Stretch film runs over two light idler rollers in a wrapping machine. Each roller is a tube that turns on a fixed shaft, and needs a bearing at both ends.

- Tube: aluminium, 28 mm outside, with a seat 25 mm across and 22 mm deep in each end.
- Shaft: zinc-plated steel, 12 mm.
- Beyond the tube's end stands a fixed steel face, which takes light end thrust. The tube must keep 4 mm from it.
- The film runs at up to 1.1 m/s and presses on the roller with about 130 N.
- No oil or grease may reach the film.
- The roller must start easily, as the film is only 23 µm thick.
- Four for each machine, 2000 a year.

Grease is ruled out, so I choose a plain bush of acetal, which runs dry on steel with little friction. A ball bearing would turn more easily, but it costs more and brings grease near the film.

Each bush carries 65 N. Over 12 x 24 mm that is 0.23 MPa, at 0.47 m/s on the shaft. The product, about 0.1, is near what dry acetal stands without a pause, so its life has to be tested.

- The body is 25.1 mm across and 20 mm long, a press fit in the tube's seat.
- The bore is 12.25 mm. Pressing in can close it by a tenth at most, and it stays free.
- A flange, 28 mm across and 4 mm thick, ends flush with the tube. It sets the gap and takes the thrust.

The bush is turned from rod. Bore and body are cut in one clamping, which keeps them true to each other.

The model, in CadQuery:

```python
"""Idler bush."""

import cadquery as cq

IDLER_D = 28
IDLER_SEAT = (25, 22)  # reamed in each end of the tube

result = (
    cq.Workplane("XY")
    .circle(IDLER_D / 2)
    .extrude(4)
    .faces(">Z")
    .workplane()
    .circle((IDLER_SEAT[0] + 0.1) / 2)
    .extrude(20)
    .faces(">Z")
    .chamfer(1)
    .faces(">Z")
    .workplane()
    .hole(12.25)
    .faces("<Z")
    .chamfer(0.5)
)
```
